Inside a wheel motor, this part joins the stator core and a power board to the fixed axle. Heights are from the axle collar's face, minus toward the board; angles are from the axle's key.

- Axle: 20.045 mm, key 6 mm wide; a circlip sits at −22.
- Core: bore 62, −13 to 22, with an inward key 4 × 1.2 at 0°. Peak torque 25.5 N m.
- Board: back at −24; M3 points on an 82 mm circle at 89, 162, 248 and 326°. Soldered pins stand out behind it at 19, 144, 305 and 348°, the last two in rows 18 mm long.
- Transistor pads, 7 × 16, squeezed to 0.8 thick: 36.5 mm out at 110, 184 and 223°.
- Winding ends reach −18, outside 65 mm diameter.
- A turning boss, 51 mm across, enters the core down to 9.5.
- Six leads from the axle pass close to it around 0°, and the motor's four at 144 and 307°.
- Up to 100 °C; 10,000 a year.

Heat from winding and transistors has to reach the axle, and wires have to pass through the same piece. Die-cast A380 conducts well and forms the openings without machining.

A hub on the axle carries a sleeve for the core through five spokes, 17.5 mm deep; the wires run between them. The spokes end at −5, below the turning boss, and the sleeve's bore of over 53 mm clears it. The hub is pressed on by 0.045 mm. If the grip failed, the key alone would press on the aluminium with 2,550 N / (12 × 2.5 mm), or 85 MPa.

A 90 mm plate, 3 mm thick, lies 1.5 mm behind the winding ends. It has four tapped posts and three raised seats for the pads. Bays in its rim keep metal away from soldered pins, and two notches, 11 and 5 mm wide, take the motor leads.

Core seat and bore are turned in one chucking, so the core runs true to the axle.

The part in CadQuery (millimetres):

```python
"""Carrier."""

import math
import cadquery as cq

STOCK = 0.4
OUTER_DRAFT = 0.9
INNER_DRAFT = 1.5
BOSS_DRAFT = 2.5
RIB_DRAFT = 6
CAST_R = 1.5
LEAD_IN = 0.5
CORE_PRESS = 0.08  # interference on the diameter, in the core's punched bore
COLLAR_Z = 0
HUB_SEAT_D = 20
HUB_Z = -22  # the hub's free end
KEY = (6, 6, 18)  # DIN 6885 A
KEY_DEPTHS = (3.5, 2.8)  # in the shaft, in the hub
SLOTS = 27
STATOR_BORE = 62
SHEET_T = 0.5
SHEETS = 70
STACK = SHEETS * SHEET_T
STACK_Z = -13
STACK_END_Z = STACK_Z + STACK
CORE_KEY = (4, 1.2)  # tab in the core's bore: width, height
PLATE_D = 90
PLATE_Z = (-22.5, -19.5)
NECK_D = 64
SLEEVE_BORE = 52
SLEEVE_Z = STACK_END_Z + 1
HUB_D = 34
SPOKES = 5
SPOKE_W = 3
SPOKE_Z = -5
POST_D = 7
POST_CIRCLE = 82
POST_ANGLES = (89, 162, 248, 326)
POST_SCREW_D = 3
BOARD_Z = -24  # the power board's back
PAD_T = 1
PAD_Z = BOARD_Z + 0.8 * PAD_T  # the pad is squeezed by a fifth
PAD = (7, 16, 2)  # radial, across, corner
BRIDGE_REACH = 36.5  # from the axis to the transistors
BRIDGE_ANGLES = (110, 184, 223)
BAYS = ((144, 25), (304, 31), (1, 59))  # in the plate, under the pins' tails: middle, arc
BAY_D = 71
NOTCH_W = {"Phase": 11, "Thermistor": 5}  # take the motor's leads through the neck
NOTCH_Z = -17
THERMISTOR_COIL = 23
CONNECTORS = {
    "Supply": (19, 34, 2, "XT30"),
    "Chopper": (358, 28, 2, "Pico-Lock"),
    "Phase": (144, 34, 3, "MR30"),
    "Signal": (333.5, 28, 10, "Pico-Clasp"),
    "Encoder": (180, 24.5, 6, "Pico-Clasp"),
    "Thermistor": (THERMISTOR_COIL * 360 / SLOTS, 29, 2, "Pico-Clasp"),
}


def lean(height, angle):
    """How far a wall at that angle moves over that height."""
    return height * math.tan(math.radians(angle))


def polar(radius, angle, across=0):
    """A point at that radius and angle, shifted along the tangent."""
    c, s = math.cos(math.radians(angle)), math.sin(math.radians(angle))
    return (radius * c - across * s, radius * s + across * c)


def turn(body, angle):
    """The body turned about the z axis."""
    return body.rotate((0, 0, 0), (0, 0, 1), angle)


def outline(*corners):
    """A closed sketch through the corners; a third number rounds its corner."""
    points = [corner[:2] for corner in corners]
    sketch = cq.Sketch().polygon(points + points[:1])
    for u, v, radius in (corner for corner in corners if len(corner) == 3):
        sketch = sketch.vertices(cq.selectors.NearestToPointSelector((u, v, 0))).fillet(radius).reset()
    return cq.Workplane("XZ").placeSketch(sketch)


def sector(inner_d, outer_d, count, rib_w, corner_r):
    """The opening between two straight ribs in a ring; its middle lies along x."""
    half = 180 / count
    inner, outer = (math.sqrt((d / 2) ** 2 - (rib_w / 2) ** 2) for d in (inner_d, outer_d))
    return (
        cq.Sketch()
        .arc(polar(outer, -half, rib_w / 2), (outer_d / 2, 0.0), polar(outer, half, -rib_w / 2))
        .segment(polar(inner, half, -rib_w / 2))
        .arc((inner_d / 2, 0.0), polar(inner, -half, rib_w / 2))
        .close()
        .assemble()
        .vertices()
        .fillet(corner_r)
    )


def arc_band(inner_d, outer_d, middle, arc, corner_r):
    """A piece of a ring with rounded corners."""
    start, end = middle - arc / 2, middle + arc / 2
    return (
        cq.Sketch()
        .arc(polar(outer_d / 2, start), polar(outer_d / 2, middle), polar(outer_d / 2, end))
        .segment(polar(inner_d / 2, end))
        .arc(polar(inner_d / 2, middle), polar(inner_d / 2, start))
        .close()
        .assemble()
        .vertices()
        .fillet(corner_r)
    )


def lead_notch(name):
    """The motor's leads pass the carrier's neck through this."""
    notch = (
        cq.Workplane("XY", origin=(NECK_D / 2 - 1, 0, PLATE_Z[0]))
        .placeSketch(cq.Sketch().rect(BAY_D - SLEEVE_BORE - 5, NOTCH_W[name]).vertices().fillet(1))
        .extrude(NOTCH_Z - PLATE_Z[0], taper=RIB_DRAFT)
        .faces(">Z")
        .edges()
        .fillet(0.4)
    )
    return turn(notch, CONNECTORS[name][0])


def carrier_casting():
    """The stator carrier as it leaves the die: hub, spokes, sleeve, and the plate that bears the boards and takes up the transistors' peaks of heat."""
    front, back, top = PLATE_Z[0], PLATE_Z[1], SLEEVE_Z
    seat, sleeve, hub, hub_z, bore = STATOR_BORE / 2 + STOCK - 0.1, SLEEVE_BORE / 2, HUB_D / 2, COLLAR_Z + STOCK, HUB_SEAT_D / 2 - STOCK + 0.1
    waist_z = (front + hub_z) / 2
    spoke_hub, spoke_sleeve = hub + lean(hub_z - SPOKE_Z, BOSS_DRAFT), sleeve + lean(SPOKE_Z - front, BOSS_DRAFT)
    casting = outline(
        (bore, front), (PLATE_D / 2 + STOCK + 0.2, front), (PLATE_D / 2 + STOCK, back), (NECK_D / 2 + lean(STACK_Z - back, BOSS_DRAFT), back, 1), (NECK_D / 2, STACK_Z + STOCK),
        (seat + lean(STACK, OUTER_DRAFT), STACK_Z + STOCK), (seat, top), (spoke_sleeve + lean(top - SPOKE_Z, INNER_DRAFT + 0.3), top), (spoke_sleeve, SPOKE_Z), (spoke_hub, SPOKE_Z),
        (hub, hub_z), (bore, hub_z), (bore - lean(hub_z - waist_z, BOSS_DRAFT + 0.3), waist_z)).revolve()
    window = (
        cq.Workplane("XY", origin=(0, 0, SPOKE_Z))
        .placeSketch(sector(2 * spoke_hub + 0.2, 2 * spoke_sleeve - 0.2, SPOKES, SPOKE_W, CAST_R + 0.3))
        .extrude(front - SPOKE_Z - 1, taper=BOSS_DRAFT - 0.2)
    )
    for k in range(SPOKES):
        casting = casting.cut(turn(window, k * 360 / SPOKES))
    for middle, arc in BAYS:
        bay = (
            cq.Workplane("XY", origin=(0, 0, back + 0.1))
            .placeSketch(arc_band(BAY_D, PLATE_D + 10, middle, arc, 2))
            .extrude(front - back - 1, taper=RIB_DRAFT)
        )
        casting = casting.cut(bay)
    for name in NOTCH_W:
        casting = casting.cut(lead_notch(name))
    groove = (  # clocks the core
        cq.Workplane("XY", origin=(STATOR_BORE / 2 + 1, 0, top + 0.1))
        .rect(2 * (CORE_KEY[1] + 1.1 + lean(STACK, OUTER_DRAFT)), CORE_KEY[0] + 0.2 + 2 * lean(STACK, OUTER_DRAFT))
        .extrude(STACK_Z - top - 0.1, taper=OUTER_DRAFT)
    )
    casting = casting.cut(groove)
    posts = (
        cq.Workplane("XY", origin=(0, 0, front))
        .pushPoints([polar(POST_CIRCLE / 2, angle) for angle in POST_ANGLES])
        .circle(POST_D / 2)
        .extrude(BOARD_Z - STOCK - front, taper=RIB_DRAFT)
    )
    casting = casting.union(posts)
    pad_seat = (  # of the thermal pads
        cq.Workplane("XY", origin=(BRIDGE_REACH, 0, front))
        .placeSketch(cq.Sketch().rect(PAD[0] + 1, PAD[1] + 1).vertices().fillet(PAD[2] + 0.5))
        .extrude(PAD_Z - STOCK - front, taper=RIB_DRAFT)
    )
    for angle in BRIDGE_ANGLES:
        casting = casting.union(turn(pad_seat, angle))
    return casting


seat, bore, plate, front = STATOR_BORE / 2 + CORE_PRESS / 2, HUB_SEAT_D / 2, PLATE_D / 2, PLATE_Z[0]
carrier = carrier_casting()
carrier = carrier.cut(outline((plate, PLATE_Z[1]), (plate + 1, PLATE_Z[1]), (plate + 1, BOARD_Z - 1), (0, BOARD_Z - 1), (0, BOARD_Z), (plate, BOARD_Z)).revolve())  # rim and posts

pad_cut = cq.Workplane("XY", origin=(BRIDGE_REACH, 0, BOARD_Z)).box(PAD[0] + 2, PAD[1] + 2, PAD_Z - BOARD_Z, centered=(True, True, False))
for angle in BRIDGE_ANGLES:  # the pads' seats
    carrier = carrier.cut(turn(pad_cut, angle))

carrier = carrier.cut(outline((seat, STACK_Z, 0.2), (plate, STACK_Z), (plate, SLEEVE_Z), (seat - 0.3, SLEEVE_Z), (seat, STACK_END_Z)).revolve())  # seat of the core
carrier = carrier.cut(
    outline((0, front), (HUB_D / 2 + HUB_Z - front, front), (HUB_D / 2, HUB_Z), (bore, HUB_Z), (bore, COLLAR_Z - LEAD_IN), (bore + LEAD_IN, COLLAR_Z), (HUB_D / 2 + 1, COLLAR_Z), (HUB_D / 2 + 1, COLLAR_Z + 1), (0, COLLAR_Z + 1))
    .revolve())  # the hub's bore and both its ends

keyway = cq.Workplane("XY", origin=(0, 0, front)).box(bore + KEY_DEPTHS[1], KEY[0] + 0.02, COLLAR_Z - front, centered=(False, True, False))  # DIN 6885
carrier = carrier.cut(keyway)

screws = (  # M3
    cq.Workplane("XY", origin=(0, 0, BOARD_Z))
    .pushPoints([polar(POST_CIRCLE / 2, angle) for angle in POST_ANGLES])
    .circle(POST_SCREW_D / 2)
    .extrude(PLATE_Z[1] - BOARD_Z)
)
carrier = carrier.cut(screws)

result = carrier
```
